Wires run through the middle of a robot joint, inside a motor shaft that spins at 3,000 rpm. A tube that turns with the slow output must keep them apart. Along the joint axis, with z = 0 at the seam:

- Output flange: Ø17 H6 bore, free for this part from z = −1 to its rear face at 9.5. The tube is held here and turns with it. Ahead of z = −1 a plastic bush of 14.6 mm bore sits in the flange, so that the wires turn on plastic and not on the tube's front edge.
- Gear cup: Ø20 bore from z = 9.5 to 17.5, to be centred on the flange by this part.
- Seal in the motor shaft: its lip for Ø17 runs on the tube near z = 40, at motor speed.
- Motor shaft: Ø19.5 bore, from z = 42 to 112.
- Ball bearing 17 × 23 × 4 at z = 113.4 to 117.4, then an encoder ring of 17 mm bore up to 121.7, held by a set screw. The ring must run true.
- Wires need at least 13.5 mm clear.
- Greased at the gear end; 3,000 a year.

The tube is a seal track, a bearing seat and a centring pin at once, so its outside must be hard-wearing and true from end to end. I turn it from seamless 42CrMo4 tube, quenched and tempered, nitride it 0.2 mm deep and grind the outside last, taking off no more than 0.03 mm a side. The seal's lip rubs at 2.7 m/s and wants a track of at least 45 HRC; without nitriding the steel has only about 30, and the lip would wear a groove and let grease through.

A 15 mm bore leaves the wires more than they need, and a 1 mm wall under the 17 mm seal and bearing. In the motor shaft that leaves 1.26 mm of air all round.

The front end is 17.025 mm, a press fit in the flange. Behind it the diameter steps up to 19.99 mm. The step stops against the flange's rear face and fixes the tube's position along the axis, and the same diameter centres the gear cup. From there it tapers to 16.98 mm, so the seal and the bearing slide on from the rear without touching the larger seat. The tube ends flush with the encoder ring at 121.7 mm, and the bore's rear edge is broken where the wires come out.

The model, in build123d:

```python
"""Large cable tube."""

from math import dist
from build123d import *

EDGE = 0.3
BEARING_BOND = 0.02
TUBE_PRESS = 0.025
CLOSE_PLAY = 0.01


class Large:
    """J1 to J3. z runs from the seam toward the cap, x toward the side port."""
    name = "Large"
    radius, length, port_z, port_x, trim_width = 58, 137, 73, 65, 10
    wall, skirt_r, port_ring, web, web_r, web_hole, web_dowel = 4, 55, 12, (47, 53), 48.5, 4.8, 5
    lugs, lug_angle, lug_r, peg_r = 5, 90, 52.5, 51.4
    bolts, bolt, bolt_length, bolt_r, bolt_z, dowel = 10, 4, 12, 50, 19, 4
    spigot_r, spigot, rim_r, rim, hub_r, hub_z, pilot_r = 44, 3, 54, 3, 22, 9.5, 10  # output flange
    hub_bolt, hub_bolt_length, hub_bolt_r, hub_bolt_z = 6, 16, 15, 2
    tube_r, tube_bore_r, tube_bearing, tube_seal = 8.5, 7.5, (17, 23, 4), (17, 23, 3)
    gear_r, spline_z, gear_end, teeth_z, ring_r, cup_r, boss_r, boss_end = 42.5, 9.5, 43.5, 33.5, 33.5, 31.2, 20, 17.5  # CSG-25 cup set, its closed end inside the output bearing
    race_r, race_z, roller, ring_z = 43.75, 13, 4.4, 19.5  # output bearing
    gear_bolts, gear_bolt_length, gear_bolt_r, gear_bolt_grip = 12, 40, 37.5, 6.5
    screw, cam_screw_length, cam_screw_r, plate_screw_length, brake_screw_length = 3, 8, 14.5, 8, 10
    carrier_r, lobe_r, lobe_z, motor_z, carrier_end, gap_width, gap_angle = 44, 52, 39, 53.5, 89.5, 12, 10
    shaft_z, shaft_bore_r, rotor_seat_r, flat = 39, 9.75, 14, 0.7
    front_bearing, rear_bearing, shaft_seal = (35, 44, 5), (25, 37, 7), (35, 41, 3)
    clip, clip_groove, clip_back, clip_lug, clip_eye = 1.2, 23.9, 3, 4.4, 2  # DIN 471 for the rear bearing
    stator_r, rotor_r, stack, winding, winding_r = 38, 26, 24, 4, 35.5  # 1.6 N m asks 15.7 kPa of this air gap, which a shut motor gives for long
    plate_end, plate_screw_r, post_r, lead_r = 93, 41, 35.5, 33
    brake_r, brake_end, brake_screw_r, brake_recess, brake_torque = 31, 105, 27, 33.5, 1.5
    code_r, board_r, tie_angle = 20, 48, 0
    plugs = {"J1": ("XT30", 43, -38, 180), "J2": ("XT30", 16, 52), "J3": ("GH5", 13, 0), "J4": ("GH5", 41, 25), "J5": ("MR30", 15, 180),
             "J6": ("SH2", 43, 194), "J7": ("PH2", 42, 103), "J8": ("SH4", 43, 75), "J9": ("SH5", 43, 285)}  # housing, radius and angle
    rated, peak, motor_watts, brake_watts = 115, 150, 500, 6  # 1.6 N m x 100 x 72%; the gear bears 140 N m on average and 204 at peaks


TUBE_STEP = 1.5
BUSH_SEAT = 2
BRIDGE = 2
SPACER = 6
BOARD = 1.6
CODE_GAP = 0.5
CODE_HUB = 4


def deck_z(j, level):
    """Underside of the motor encoder (0), the output encoder (1) and the drive board (2)."""
    return j.brake_end + 1 + level * (BOARD + SPACER) + BRIDGE * (level > 0)


def code_z(j, level):
    return deck_z(j, level) + BOARD + CODE_GAP


def chamfered(points):
    """The corners of an outline; a third number breaks that corner by so much."""
    out = []
    for k, (r, z, *size) in enumerate(points):
        if not size:
            out.append((r, z))
            continue
        for other in (points[k - 1], points[(k + 1) % len(points)]):
            share = size[0] / dist((r, z), other[:2])
            out.append((r + (other[0] - r) * share, z + (other[1] - z) * share))
    return out


def half_section(points, rounds=(), plane=Plane.XZ):
    """A sketch of (radius, z) corners to revolve; rounds pairs a corner's number with its radius."""
    with BuildSketch(plane) as section:
        with BuildLine():
            Polyline(*chamfered(points), close=True)
        make_face()
        for corner, radius in rounds:
            fillet(section.vertices().sort_by_distance((*points[corner][:2], 0))[0], radius)
    return section.sketch


def tube_fits(j):
    """Diameters of the cable tube: in the output flange, in the flexspline, and under its own seal and bearing."""
    return 2 * (j.pilot_r - TUBE_STEP) + TUBE_PRESS, 2 * j.pilot_r - CLOSE_PLAY, 2 * j.tube_r - BEARING_BOND


def cable_tube_outline(j, stock=0):
    (seat, pilot, shank), start, end = (size / 2 for size in tube_fits(j)), BUSH_SEAT - j.spigot, code_z(j, 1) + CODE_HUB
    return [(j.tube_bore_r, start), (seat, start, EDGE), (seat, j.hub_z), (pilot + stock, j.hub_z), (pilot + stock, j.boss_end - 2),
            (shank + stock, j.boss_end), (shank + stock, end, 0.4), (j.tube_bore_r, end, EDGE)]


j = Large

with BuildPart() as part:
    revolve(half_section(cable_tube_outline(j)))

result = part.part
```
